- Moving top of a level slide that carries a sanding head; it must also keep grit off the guides below.
- Datum: centre of the face on the guide blocks, z up, x along the travel.
- Four guide blocks at x ±96, y ±100, each with M5 threads 6 deep at ±18, ±16.
- Drive block under the same face: M8 threads at x -37, y -40, 0 and 40.
- Head on top, flat-bottomed: M10 screws at x -225, -70 and 225, y ±130.
- Fixed body below, 390 x 280, with its rim at z -0.3; purge air leaves over it. Fittings project from the body's ends below z -33.5.
- Travel ±18, or ±34 against squeezed bumpers.
- Load: 1,112 N along x, at z 146 and up to 286 off centre.
- 60 needed yearly. Sizes in mm.

One piece does both jobs: a thick deck for the load and a skirt against grit. I mill it as an inverted tub, 524 x 302 x 55 mm, from 6061 plate in two set-ups. The pocket's floor is the seat for all four guide blocks, so they share one machined plane.

The deck is 24 mm thick. That gives the M10 screws threads of more than two diameters, and room to sink the M5 and M8 heads below the top, so the head lies flat.

The 8 mm skirt hangs 31 mm below the deck. It covers the rim and still passes 2.5 mm above the fittings on the body's ends. At the sides it clears the body by 3 mm. Lengthwise 59 mm are free at mid stroke, and 25 mm remain with a bumper fully squeezed.

CAD program (FreeCAD, mm):

```python
"""Carriage. An inverted tub: its floor closes the body's rim, and its skirt shields the gap. The origin is on the deck's underside, which rests on the guide blocks; the skirt hangs below it."""

import FreeCAD as App
import Part
from FreeCAD import Vector

Z = Vector(0, 0, 1)
CLEAR = {3: 3.4, 4: 4.5, 5: 5.5, 6: 6.6, 8: 9, 10: 11, 12: 13.5, 16: 17.5}


def corners(a, b, centre=(0, 0)):
    return [(centre[0] + i * a, centre[1] + j * b) for i in (-1, 1) for j in (-1, 1)]


def around(centre, points):
    return [(centre[0] + a, centre[1] + b) for a, b in points]


def on_z(z, points):
    return [Vector(a, b, z) for a, b in points]


def rounded_box(length, width, height, radius, top):
    """A box centred on the Z axis, hanging from top, with rounded upright edges."""
    box = Part.makeBox(length, width, height, Vector(-length / 2, -width / 2, top - height))
    return box.makeFillet(radius, [e for e in box.Edges if e.BoundBox.ZLength > height / 2])


def drilled(points, way, d, depth):
    return [Part.makeCylinder(d / 2, depth, p, way) for p in points]


def counterbored(points, way, d, depth, bore, bore_depth):
    return [
        Part.makeCylinder(bore / 2, bore_depth, p, way).fuse(Part.makeCylinder(CLEAR[d] / 2, depth, p, way))
        for p in points
    ]


WELL_R = 11
RAIL_Y = 100
RUNNER_X = 96
RUNNER_HOLES = corners(18, 16)
RUNNER_SINK = 9.5
RUNNERS = corners(RUNNER_X, RAIL_Y)
CARRIAGE_L, CARRIAGE_W, CARRIAGE_H, CARRIAGE_DECK, SKIRT = 524, 302, 55, 24, 8
BLOCK_X = -37
BLOCK_HOLES = [(BLOCK_X, y) for y in (-40, 0, 40)]
BEAM_X = (-225, -70, 225)
BEAM_HOLES = [(0, -130), (0, 130)]  # these take the head's M10 screws
HEAD_HOLES = [p for x in BEAM_X for p in around((x, 0), BEAM_HOLES)]


def runner_holes():
    return [(x + a, y + b) for x, y in RUNNERS for a, b in RUNNER_HOLES]


carriage = rounded_box(CARRIAGE_L, CARRIAGE_W, CARRIAGE_H, 12, CARRIAGE_DECK)
carriage = carriage.cut(rounded_box(CARRIAGE_L - 2 * SKIRT, CARRIAGE_W - 2 * SKIRT, CARRIAGE_H, WELL_R, 0))

holes = counterbored(on_z(CARRIAGE_DECK, runner_holes()), -Z, 5, CARRIAGE_DECK, 10, RUNNER_SINK)
holes += counterbored(on_z(CARRIAGE_DECK, BLOCK_HOLES), -Z, 8, CARRIAGE_DECK, 15, 9)
holes += drilled(on_z(0, HEAD_HOLES), Z, 10, CARRIAGE_DECK)
carriage = carriage.cut(holes).removeSplitter()

result = carriage
Part.show(result)
```
